- Joins a hand lever to the two pins that work a bench rod cutter.
- Datum: first pin's axis; x along the handle, y up from it.
- First pin Ø9.96 at (0, 0): a link behind the block pulls it down with 3.5 kN. It must be removable but may not turn in the block.
- Second pin at (26, -13): an arm behind the block pushes it up with 3.8 kN. It is Ø10.03 where it sits in the block and stays there for good.
- Handle: Ø12.7 bar on the line y = -6.5, its end ground to Ø12.53 for 22 mm, with a Ø4.2 cross hole 9 mm from the end. The hand pushes down with 380 N at about x = 318.
- Room below the handle's line: 18 mm.
- Steam at 134 °C. Yearly need: 300.

The pins lie 6.5 mm above and below the handle's line, and I use that. Each bore has 16.5 mm of metal on the side its pin presses on and only 3.5 mm on the other. The block can then be 30 mm high and 69 mm long, with a round nose.

The handle presses into a socket Ø12.5 and 21 mm deep. In a 16 mm thick block that leaves only 1.75 mm at front and back, but 8.75 mm above and below, where the bending load bears. An M6 hole from below takes a dog-point screw into the handle's cross hole.

A second M6 hole comes down from the top, 6.5 mm beside the first pin's axis, and breaks into its bore. A plain screw shank there can lock a notched pin.

It is 420, milled and tapped soft, hardened to 44 HRC, with both pin bores and the socket finished by grinding.

CAD program (FreeCAD, mm):

```python
"""Handle block.

The origin is on the handle's line, 6.5 mm straight below the first pin's axis
(the brief's datum), and halfway through the thickness.
"""

import FreeCAD as App
import Part
from FreeCAD import Vector

EDGE = 0.5
NOSE_R, FORK_L, FORK_T = 15, 54, 16
PIN_SPAN, PIN_OFFSET = 26, 6.5
SOCKET_D = 12.5
SOCKET_DEPTH = 21
SET_D = 6
SET_X = 42
PIN_D = 10
LOCK_X = 6.5
LOCK_D = 6
LOCK_HOLE = 6.1
LOCK_HOLE_DEPTH = 15
FORK_PINS = [(0, PIN_OFFSET), (PIN_SPAN, -PIN_OFFSET)]

z0 = -FORK_T / 2
nose = Part.Arc(
    Vector(0, NOSE_R, z0), Vector(-NOSE_R, 0, z0), Vector(0, -NOSE_R, z0)
).toShape()
sides = Part.makePolygon([
    Vector(0, -NOSE_R, z0),
    Vector(FORK_L, -NOSE_R, z0),
    Vector(FORK_L, NOSE_R, z0),
    Vector(0, NOSE_R, z0),
])
profile = Part.Wire([nose] + sides.Edges)
fork = Part.Face(profile).extrude(Vector(0, 0, FORK_T))
rims = [e for e in fork.Edges if e.BoundBox.ZLength < EDGE]
fork = fork.makeChamfer(EDGE, rims)

holes = [
    Part.makeCylinder(PIN_D / 2, FORK_T, Vector(x, y, z0)) for x, y in FORK_PINS
]
holes += [
    Part.makeCylinder(SOCKET_D / 2, SOCKET_DEPTH, Vector(FORK_L, 0, 0), Vector(-1, 0, 0)),
    Part.makeCylinder(SET_D / 2, NOSE_R, Vector(SET_X, -NOSE_R, 0), Vector(0, 1, 0)),
    Part.makeCylinder(LOCK_D / 2, 2 * NOSE_R, Vector(LOCK_X, NOSE_R, 0), Vector(0, -1, 0)),
    Part.makeCylinder(LOCK_HOLE / 2, LOCK_HOLE_DEPTH, Vector(LOCK_X, NOSE_R, 0), Vector(0, -1, 0)),
]
for hole in holes:
    fork = fork.cut(hole)

result = fork
Part.show(result)
```
